- Closes one end of a ball-guide carriage and leads 6.35 mm balls off the rail, round and back, at up to 1 m/s.
- Datum: rail centre, rail foot, body's end face.
- Rail 28 x 26; groove trench 2.1 wide at its floor, x 9.6, each wall flaring 7 degrees.
- Ball rows (±15, 16); 9.1 mm return bores (±8.84, 32.91), each lined from 2.65 deep with a sleeve, 6.8 mm inside.
- An insert 7 thick forms the turns' inner half: R9 about (±11.92, 24.46), 6.8 mm passage.
- Body: M3 threads (±24.5, 32.5), (±24.8, 11.2); 3 mm pin holes (±26.3, 16.5).
- Wire 0.9 x 1.5 at y 16 hooks round the outside, its tips 7.4 from the body, flush under a flat end seal.
- Seal strips, x 17.7 to 20.7, y 7.4 to 9.9, slide through and are held; their lips reach the rail.
- Waisted M6 grease bush, 9 x 10, at (0, 32.5), standing 2.5 proud; 150 N sideways.
- Stay between y 5 and 42.
- 40,000 a year.

Balls slide through here, and the shape is intricate, so I mould it in acetal with 0.6 degrees of draft and one pull along the rail. The turn lies open toward the body, where the insert closes it.

Thickness is 12.5 mm: 7 to the ball path, 3.4 of half passage, 2.1 of wall. On each side a scoop fills the rail's groove with about 0.3 mm clearance. Its nose, 1.3 mm wide at the tip, starts in the trench behind the balls, so they meet a curved face and no edge.

Half spigots and 2.8 mm pins locate the cap on the body. The lower screw heads sit deep, 3.5 mm from the body, so a seal can cover them. Pockets core out the thick places. Two on each side lie close to the ball passage, so those at (±7.8, 32.5) are only 3 mm deep and those at (±6.6, 36.7) only 5, which leaves over 1 mm of wall. At 4 and 7 mm deep they would leave about 0.3.

The plastic is moulded round the bush, whose waist anchors it. The wall there is about 1.4 mm at its thinnest: the spot to test with 150 N. Grooves take the wire, and ledges with ribs hold the seal strips. On the cap's sides the grooves run to 7 mm from the body, which clears the wire's tips, at 7.4, by 0.4 mm. Ended at 7.5, they would foul the tips by 0.1.

The model, in CadQuery:

```python
"""End cap."""

import math
import cadquery as cq

RAIL_W, RAIL_H, RAIL_CORNER = 28, 26, 2.5
BALL_D = 6.35  # for preload the balls are chosen a few microns larger
ROW_X, ROW_Y = 15, 16  # loaded row
PASSAGE_D = 6.8
LEAD_IN, LEAD_L = 0.25, 1  # flare on both sides of each joint between spigot and sleeve
TURN_R, TURN_LEAN, BEND_R = 9, 20, 7  # half circle round the rail's corner, with a bend at each end
TURN = (cq.Location((ROW_X, ROW_Y, 0)) * cq.Location((0, 0, 0), (0, 0, 1), TURN_LEAN)
        * cq.Location((0, TURN_R, 0)))
RETURN_X, RETURN_Y, _ = (TURN * cq.Location((0, TURN_R, 0))).toTuple()[0]
FIT_CHAMFER = 0.25  # on pins and spigots, and on their holes
BORE_D = 9.1  # return bores
SCREW_HOLE = 3.4
SEAL_SCREW = (24.5, 32.5)
CAP_SCREW = (24.8, 11.2)  # under the end seal
PIN = (26.3, 16.5)
CAP_W, CAP_Y, CAP_TOP, CAP_T, CAP_CHAMFER = 58, 6, 38.8, 12.5, 1.5
CAP_GAP = 0.5
SCOOP_GAP = 0.3
DRAFT = 0.6
SCOOP_X, SCOOP_Z, SCOOP_TIP, SCOOP_H = 10.85, 1.2, 1.3, 1.8  # the scoop's nose starts in the rail's trench, behind the balls
ROOT_Z, LOWER_FLANK, UPPER_FLANK = 4.5, (12.7, 6), (18.8, 7.8)  # y, z: its flanks sweep back and end in a land
CATCH_X = 16.3  # the under seal's catch
NOTCH_X, NOTCH_Z, NICK_X, NICK_H = 15.2, 6, 16.3, 1.8  # keep feather edges off the wall between turn and rail
POCKETS = [(7.8, 32.5, 3, 4.4, 3), (6.6, 36.7, 3.4, 2, 5), (7.2, 28.4, 4, 1.8, 7), (21, 36.4, 5, 2.2, 4.2),
           (26.3, 24.8, 2.6, 8, 4.2), (26.5, 18.6, 2.4, 2, 10), (18.2, 12.6, 4.6, 2.6, 4.4)]  # coring: x, y, width, height, depth
HEAD_ROOM_D, HEAD_SEAT = 6.1, 3.5
PIN_D, SPIGOT_D, SPIGOT_H = 2.8, 8.9, 2.5
INSERT_R, EAR_R, INSERT_PLAY = 13.3, 2.8, 0.15
BRIDGE_T, BRIDGE_TOP = 2, 35.5
PORT_Y, PORT_D, PORT_DEPTH = 32.5, 6, 7.5  # M6 x 1
BUSH_D = 9
BUSH_L = 10
WAIST_D, WAIST_L, WAIST_Z = 8, 1.5, 6.5  # its waist anchors it in the cap
PORT = (0, PORT_Y, CAP_T - PORT_DEPTH + BUSH_L)
FEED_D, DUCT_W, DUCT_Z = 3, 2, 4  # grease way from the port to both turns
BAND_T, BAND_H, BAND_R, BAND_HOOK = 0.9, 1.5, 1.5, 4.5
BAND_PLAY = 0.15
BAND_SEAT_X, BAND_SEAT_Z = CAP_W / 2 - BAND_T - BAND_PLAY, CAP_T - BAND_T - BAND_PLAY
STRIP_W = 3
STRIP_T = 1.5
WEB_T = 1
PAD_X0, PAD_Y0 = 17.7, 7.4  # its pad, caught in the caps
PAD_X1, PAD_Y1 = PAD_X0 + STRIP_W, PAD_Y0 + STRIP_T + WEB_T
PAD_PLAY = 0.1
REBATE_X = PAD_X1 + PAD_PLAY
REBATE_Y = PAD_Y1 + PAD_PLAY


def both_sides(x, y):
    return [(x, y), (-x, y)]


def cap_section():
    """The cap's outline, open for the rail."""
    return (
        cq.Sketch()
        .push([(0, (CAP_Y + CAP_TOP) / 2)]).rect(CAP_W, CAP_TOP - CAP_Y).reset()
        .rect(RAIL_W + 2 * CAP_GAP, 2 * (RAIL_H + CAP_GAP), mode="s")
        .vertices(">>Y[1]").fillet(RAIL_CORNER + CAP_GAP).reset()
        .vertices(">Y").chamfer(CAP_CHAMFER).reset()
        .push(both_sides(ROW_X, ROW_Y)).circle(BALL_D / 2 - SCOOP_GAP).reset()
        # the scoops' noses, which the bands back
        .push(both_sides((SCOOP_X + ROW_X) / 2, ROW_Y)).rect(ROW_X - SCOOP_X, SCOOP_H).reset()
        .clean()
    )


def turn_path(lead):
    """The balls' way from the right raceway to its return bore, with straights of length lead."""
    first, last = [], []
    for degrees in range(0, 91, 10):
        out, z = BEND_R * (1 - math.cos(math.radians(degrees))), BEND_R * math.sin(math.radians(degrees))
        across = math.sqrt(TURN_R**2 - out**2)
        dip = math.tan(math.radians(TURN_LEAN)) * out * (1 - out / BEND_R) ** 4  # they leave the rail level, on the middle of the scoop
        first.append(cq.Vector(out, -across - dip, z))
        last.append(cq.Vector(out, across, z))
    path = cq.Wire.assembleEdges([
        cq.Edge.makeLine(cq.Vector(0, -TURN_R, -lead), first[0]),
        cq.Edge.makeSpline(first, tangents=[cq.Vector(0, 0, 1), cq.Vector(across, out, 0)]),
        cq.Edge.makeThreePointArc(first[-1], cq.Vector(TURN_R, 0, BEND_R), last[-1]),
        cq.Edge.makeSpline(last[::-1], tangents=[cq.Vector(-across, out, 0), cq.Vector(0, 0, -1)]),
        cq.Edge.makeLine(last[0], cq.Vector(0, TURN_R, -lead)),
    ])
    return path.moved(TURN)


def turn_passages():
    """The two ball passages of one end, as solids."""
    way = turn_path(SPIGOT_H + 1)
    middle = cq.Vector(*TURN.toTuple()[0])
    sections = []
    for n in range(25):
        centre, heading = way.positionAt(n / 24), way.tangentAt(n / 24)
        outward = cq.Vector(centre.x, centre.y, 0) - middle
        plane = cq.Plane(centre, outward.cross(heading), heading)
        sections.append(cq.Workplane(plane).circle(PASSAGE_D / 2).val())
    return cq.Workplane(obj=cq.Solid.makeLoft(sections)).mirror("YZ", union=True)


def insert_blank(play=0):
    """Two half discs with screw ears and the bridge between them; grown by play, their seat in the cap."""
    turn_x, turn_y, _ = TURN.toTuple()[0]
    disc = cq.Workplane().center(turn_x, turn_y).circle(INSERT_R + play).extrude(BEND_R, taper=DRAFT)
    ear = cq.Workplane().center(*SEAL_SCREW).circle(EAR_R + play).extrude(BEND_R, taper=DRAFT)
    back = (  # its back follows the bends
        cq.Workplane(cq.Plane(TURN * cq.Location((0, 0, 0), (1, 0, 0), 90)))
        .center(INSERT_R, 0)
        .slot2D(2 * INSERT_R, 2 * BEND_R)
        .extrude(2 * INSERT_R, both=True)
    )
    bridge = (
        cq.Workplane()
        .polyline([(0, RAIL_H), (RAIL_W / 2, RAIL_H), (RETURN_X, RETURN_Y),
                   (RETURN_X, BRIDGE_TOP + play), (0, BRIDGE_TOP + play)])
        .close()
        .extrude(BRIDGE_T)
        .cut(cq.Workplane().center(RETURN_X, RETURN_Y).circle(BORE_D / 2 - play).extrude(BRIDGE_T))
    )
    return disc.union(ear).intersect(back).union(bridge).mirror("YZ", union=True)


def lead_in():
    """The flare of a passage that opens downward at z = 0."""
    return cq.Solid.makeCone(PASSAGE_D / 2 + LEAD_IN, PASSAGE_D / 2 - LEAD_IN, 2 * LEAD_L)


def spigot_halves():
    """Cap and insert each carry half of the spigots that enter the return bores."""
    insert_side = (
        cq.Workplane(cq.Plane(TURN))
        .center(0, TURN_R)
        .box(SPIGOT_D, 2 * SPIGOT_D, 4 * SPIGOT_H, centered=(False, True, True))
    )
    return (
        cq.Workplane()
        .center(RETURN_X, RETURN_Y)
        .circle(SPIGOT_D / 2)
        .extrude(-SPIGOT_H)
        .edges("<Z")
        .chamfer(FIT_CHAMFER)
        .cut(cq.Workplane(obj=lead_in()).translate((RETURN_X, RETURN_Y, -SPIGOT_H)))
        .cut(insert_side)
        .mirror("YZ", union=True)
    )


def cap_recess():
    """All that is sunk into the cap from the body's side."""
    scoops = (  # shapes each scoop like a boat's bow
        cq.Workplane("YZ")
        .polyline([(LOWER_FLANK[0], 0), (RAIL_H + SCOOP_GAP, 0), (RAIL_H + SCOOP_GAP, NOTCH_Z), UPPER_FLANK,
                   (ROW_Y + SCOOP_H / 2, ROOT_Z), (ROW_Y + SCOOP_TIP / 2, SCOOP_Z),
                   (ROW_Y - SCOOP_TIP / 2, SCOOP_Z), (ROW_Y - SCOOP_H / 2, ROOT_Z), LOWER_FLANK])
        .close()
        .extrude(NOTCH_X, both=True)
    )
    nick = (  # squares off the wall across from the upper flank
        cq.Workplane("XY", origin=(0, UPPER_FLANK[0], 0))
        .box(2 * NICK_X, NICK_H, UPPER_FLANK[1], centered=(True, False, False))
    )
    duct = (  # grease duct
        cq.Workplane("XY", origin=(0, PORT_Y, -SPIGOT_H))
        .box(2 * RETURN_X, DUCT_W, DUCT_Z + SPIGOT_H, centered=(True, True, False))
    )
    return insert_blank(INSERT_PLAY).union(scoops).union(nick).union(duct).union(turn_passages())


def catch_outline(grow=0):
    """Room for the under seals' pads and webs, grown all round."""
    rib_x, rib_y = PAD_X0 - PAD_PLAY, PAD_Y1 - WEB_T - PAD_PLAY
    right = [(CATCH_X + grow, -grow), (CATCH_X + grow, rib_y - grow), (rib_x - grow, rib_y - grow),
             (rib_x - grow, PAD_Y0 - grow), (REBATE_X + grow, PAD_Y0 - grow), (REBATE_X + grow, REBATE_Y + grow)]
    return right + [(-x, y) for x, y in reversed(right)]


def cap_blank():
    """The cap without its recess."""
    top = cq.Workplane("XY", origin=(0, 0, CAP_T))
    pins = (
        cq.Workplane()
        .pushPoints(both_sides(*PIN))
        .circle(PIN_D / 2)
        .extrude(-SPIGOT_H)
        .edges("<Z")
        .chamfer(FIT_CHAMFER)
    )
    cap = (
        cq.Workplane()
        .placeSketch(cap_section())
        .extrude(CAP_T, taper=DRAFT)
        .union(pins)
        .union(spigot_halves())
        .copyWorkplane(top)
        .pushPoints(both_sides(*SEAL_SCREW) + both_sides(*CAP_SCREW))
        .hole(SCREW_HOLE)
    )
    head_room = (
        cq.Workplane("XY", origin=(0, 0, CAP_T))
        .pushPoints(both_sides(*CAP_SCREW))
        .circle(HEAD_ROOM_D / 2)
        .extrude(HEAD_SEAT - CAP_T, taper=DRAFT)
    )
    cap = cap.cut(head_room)
    for x, y, width, height, depth in POCKETS:
        pocket = cq.Sketch().push(both_sides(x, y)).rect(width, height).reset().vertices().fillet(0.8).reset()
        cap = cap.cut(
            cq.Workplane("XY", origin=(0, 0, CAP_T)).placeSketch(pocket).extrude(-depth, taper=DRAFT)
        )
    cap = (
        cap.copyWorkplane(top)
        .pushPoints([(0, PORT_Y)])
        .cboreHole(FEED_D, PORT_D, PORT_DEPTH)
        .cut(make_port_bush().translate(PORT))
    )
    catches = (  # catches for the under seals, which leave their lips free
        cq.Workplane()
        .polyline(catch_outline())
        .close()
        .workplane(offset=CAP_T)
        .polyline(catch_outline(CAP_T * math.tan(math.radians(DRAFT))))
        .close()
        .loft(ruled=True)
    )
    band_seats = (
        cq.Workplane("XZ", origin=(0, ROW_Y, 0))
        .pushPoints(both_sides((SCOOP_X + BAND_SEAT_X) / 2, 0))
        .rect(BAND_SEAT_X - SCOOP_X, 2 * BAND_SEAT_Z)
        .extrude(BAND_H / 2 + BAND_PLAY, both=True)
        .edges("|Y")
        .fillet(BAND_R)
    )
    grooves = (  # grooves for the bands' ends, with 0.4 to spare at their tips
        cq.Workplane("XZ", origin=(0, ROW_Y, 0))
        .center(0, CAP_T)
        .rect(CAP_W, 2 * BAND_HOOK + 2)
        .extrude(BAND_H / 2 + BAND_PLAY, both=True)
        .cut(band_seats)
    )
    return cap.cut(catches).cut(grooves)


def make_port_bush():
    """Mould-in insert M6, drawn without its knurl."""
    waist = (
        cq.Workplane("XY", origin=(0, 0, -WAIST_Z))
        .circle(BUSH_D / 2)
        .circle(WAIST_D / 2)
        .extrude(-WAIST_L)
    )
    return cq.Workplane().circle(BUSH_D / 2).circle(PORT_D / 2).extrude(-BUSH_L).cut(waist)


blank, recess = cap_blank(), cap_recess()
result = blank.cut(recess)
```
